Robot column, lower part: brackets, screws and cables there need a clean housing that looks like one piece with the control cabinet next to it. Datum: the column's axis on the deck, x toward the cabinet.

- Cabinet: 356 mm wide, 800 mm high, starting at x 96.5, with a visible seam between the two.
- A separate 2 mm lid is welded on top, level with the cabinet.
- Brackets: flat faces at y ±174 with M5 threads at x −40 and 18, heights 68 and 738 mm. They are welded on, so their places vary by some tenths.
- Packers: forks of 2 mm sheet, pushed in between brackets and housing from the cabinet's side, over the started screws, before the cabinet is set.
- The column's foot plate reaches x −152 and y ±170.
- The housing is put on from the side away from the cabinet, after the column is bolted down.
- Hands touch the seam. The deburring drum takes 300 mm.
- 300 a year.

Because it has to pass a column that already stands, the cover is a U in plan, open toward the cabinet. One sheet of 2 mm DC01 is laser cut and bent twice, with 3 mm inside radius, so there is no upright weld to grind.

Its sides are 356 mm apart outside, flush with the cabinet. Inside, that leaves 2 mm to each bracket face and 6 mm to the foot plate for sliding on. The packers then fill the 2 mm, so the screws do not draw the sides in. The closed side lies at x −182, 28 mm clear of the plate. The open edges end at x 95.5, for a 1 mm seam.

The sheet is 798 mm high, so the lid brings it level at 800. Eight holes of 6.6 mm for the M5 screws give 0.8 mm each way for the welded brackets. The two outer seam edges are too long for the drum and get a 0.4 mm chamfer. The other cut edges stay square, but are deburred by hand before bending, as fitters lift the cover by them and reach past them with the packers.

The part in build123d (millimetres):

```python
"""Column cover. x = 0 is the outside of its closed side, so the column's axis stands at x = 182; z = 0 is the deck. DECK_Z and STAY_Z count from the floor."""

from build123d import *

CLEARANCE = {3: 3.4, 4: 4.5, 5: 5.5, 6: 6.6, 8: 9, 12: 13.5, 16: 17.5}
EDGE_BREAK = 0.4  # chamfer on the open cut edges of pieces that are too large to tumble
DECK_Z = 170
CAB_W = 356
CAB_H = 800
SHEET = 2
SEAM_X, SEAM_GAP = 278, 1
COVER_L = SEAM_X - SEAM_GAP / 2
BEND_R = 3
STAY_X = 171
STAY_PITCH = 58
STAY_Z = (238, 908)
COVER_HOLE = CLEARANCE[6]  # wide for its M5 screws, as the stays are welded on


def both(size):
    return -size / 2, size / 2


COVER_SCREWS = [(STAY_X + x, z - DECK_Z) for x in both(STAY_PITCH) for z in STAY_Z]
WALL_H = CAB_H - SHEET


def u_section(x_open, x_shut, radius):
    """A sheet bent to a U in plan, as wide as the cabinet."""
    long = 2 * abs(x_shut - x_open)
    with BuildSketch() as sketch:
        with Locations((x_open, 0)):
            RectangleRounded(long, CAB_W, radius)
            RectangleRounded(long - 2 * SHEET, CAB_W - 2 * SHEET, radius - SHEET, mode=Mode.SUBTRACT)
        with Locations(((x_open + x_shut) / 2, 0)):
            Rectangle(long / 2, CAB_W, mode=Mode.INTERSECT)
    return sketch.sketch


def seam_edges(part, x):
    """The two outer edges at the open end of a U."""
    upright = part.edges().filter_by(Axis.Z).filter_by_position(Axis.X, x - 1, x + 1).sort_by(Axis.Y)
    return [upright[0], upright[-1]]


with BuildPart() as cover:
    extrude(u_section(COVER_L, 0, BEND_R + SHEET), WALL_H)
    chamfer(seam_edges(cover, COVER_L), EDGE_BREAK)
    with BuildSketch(Plane.XZ):
        with Locations(*COVER_SCREWS):
            Circle(COVER_HOLE / 2)
    extrude(amount=CAB_W, both=True, mode=Mode.SUBTRACT)

result = cover.part
```
